Design the open bowl on top of a cream separator. A user pours a pail of warm milk into it, at least 10 l, and it should drain almost completely through a tap in the middle of its floor.

It stands loosely on six small pads at radius 75, whose tops are the datum. Round them is a plastic rim 168 across inside, 10.5 high, which must centre the bowl. Under the floor there is 1 mm of room out there, and more than 5 mm inside radius 40.

The tap's rubber seat snaps into a D-shaped hole, 27 x 27, with two corners of radius 7 and two of 13. Its groove will be cut to your wall. It needs flat floor to radius 22. The tap's handle hangs 146 above the datum and should stay dry. The user must see which way it points when open: toward the side with the 7 mm corners.

Limits: rim 240 above the datum, 450 across. Up to 12 l, 125 N. Lifted off and washed daily; 10,000 a year.

Volume under the handle sets the width. A bowl 365 across holds about 12 l at 146, and its rim at 172.5 leaves 26 against splashing.

One seamless piece is easiest to wash, so I deep draw it from 1.2 mm aluminium 1050, which stretches well. The wall leans out about 7 degrees and the heel has a radius of 22, both of which help the draw.

The foot is a step 14 high and about 166 across. It drops into the rim with under 1 mm of play, and is high enough to let the bowl rest surely on the pads. A step of 12 is too low for that: the 4 mm fillet under its shoulder starts at 8.6, and passes the rim's inner edge at 10.5 with less than 0.1 to spare, so a slightly large foot or small rim would hold the bowl up. At 14 the same fillet starts level with the rim's edge; that leaves about 0.6 all round there and costs less than 0.1 l. Inside radius 68 the floor falls 3 to a flat round the tap, so only some 10 ml stay behind.

The D-shaped hole is pierced after drawing. A small notch in the upper edge, on the side of the 7 mm corners, shows where the handle points when the tap is open.

CAD program (OpenSCAD, mm):

```openscad
// Milk bowl.

$fn = 96;

WALL = 2.5;
FLANGE_R = 86.5;
BOWL_R = 182.5;
BOWL_H = 172.5;
BOWL_T = 1.2;
BOWL_HEEL = [164, 21];
BOWL_STEP = 14;  // the step keeps its upper fillet clear of the rim round the pads
SUMP_R = 25;
SUMP_EDGE = 68;
SUMP_H = 3;  // the floor falls to the tap, so that the bowl runs dry
SEAT_HOLE = 27;
SEAT_CORNERS = [7, 13];
RIM_NOTCH = 6;  // over the seat's inlet: the tap is open when its handle points here
BOWL_FOOT_R = FLANGE_R - WALL - 0.8;
BOWL_LINE = [
    [0, -SUMP_H],
    [SUMP_R, -SUMP_H, 8],
    [SUMP_EDGE, 0, 8],
    [BOWL_FOOT_R - 0.3, 0, 5],
    [BOWL_FOOT_R + 0.3, BOWL_STEP, 4],
    [BOWL_HEEL.x, BOWL_HEEL.y, 22],
    [BOWL_R, BOWL_H]
];
eps = 0.01;

function xy(p) = [p.x, p.y];
function unit(v) = v / norm(v);

// The arc that rounds corner p between its neighbours a and b.
function fillet(a, p, b, r) =
    let (
        u = unit(a - p),
        v = unit(b - p),
        half = acos(u * v) / 2,
        centre = p + unit(u + v) * r / sin(half),
        start = p + u * r / tan(half) - centre,
        from = atan2(start.y, start.x),
        sweep = sign(cross(-u, v)) * (180 - 2 * half),
        n = max(1, ceil(abs(sweep) * $fn / 360))
    )
    [for (i = [0 : n]) centre + r * [cos(from + sweep * i / n), sin(from + sweep * i / n)]];

// A polygon through corners [u, v], or [u, v, fillet radius].
module outline(points) {
    n = len(points);
    polygon([
        for (i = [0 : n - 1])
            let (p = points[i])
            each len(p) == 3
                ? fillet(xy(points[(i + n - 1) % n]), xy(p), xy(points[(i + 1) % n]), p[2])
                : [p]
    ]);
}

function square_end(n) = abs(n.x) > abs(n.y) ? [1 / n.x, 0] : [0, 1 / n.y];

// The line moved t to its left, with concentric fillets and square ends.
function parallel(line, t) =
    let (
        last = len(line) - 1,
        ways = [for (i = [1 : last]) unit(xy(line[i]) - xy(line[i - 1]))],
        normals = [for (w = ways) [-w.y, w.x]],
        steps = [
            square_end(normals[0]),
            for (i = [1 : last - 1])
                (normals[i - 1] + normals[i]) / (1 + normals[i - 1] * normals[i]),
            square_end(normals[last - 1])
        ]
    )
    [
        for (i = [0 : last])
            let (p = line[i], q = xy(p) + t * steps[i])
            len(p) == 3
                ? [q.x, q.y, max(p[2] - t * sign(cross(ways[i - 1], ways[i])), 0.5)]
                : q
    ];

// The section of a wall that lies left of the line.
module wall(line, t) {
    inner = parallel(line, t);
    outline([each line, for (i = [len(inner) - 1 : -1 : 0]) inner[i]]);
}

function seat_corners() =
    let (half = SEAT_HOLE / 2, flat = SEAT_CORNERS[0], back = SEAT_CORNERS[1])
    [[-half, -half, flat], [half, -half, flat], [half, half, back], [-half, half, back]];

module bowl() {
    rotate_extrude($fn = 240)
        wall(BOWL_LINE, BOWL_T);
}

module seat_hole() {
    translate([0, 0, -SUMP_H - eps])
        linear_extrude(SUMP_H + eps)
            outline(seat_corners());
}

module rim_notch() {
    translate([0, -BOWL_R, BOWL_H])
        rotate([90, 0, 0])
            cylinder(d = RIM_NOTCH, h = 10, center = true);
}

difference() {
    bowl();
    seat_hole();
    rim_notch();
}
```
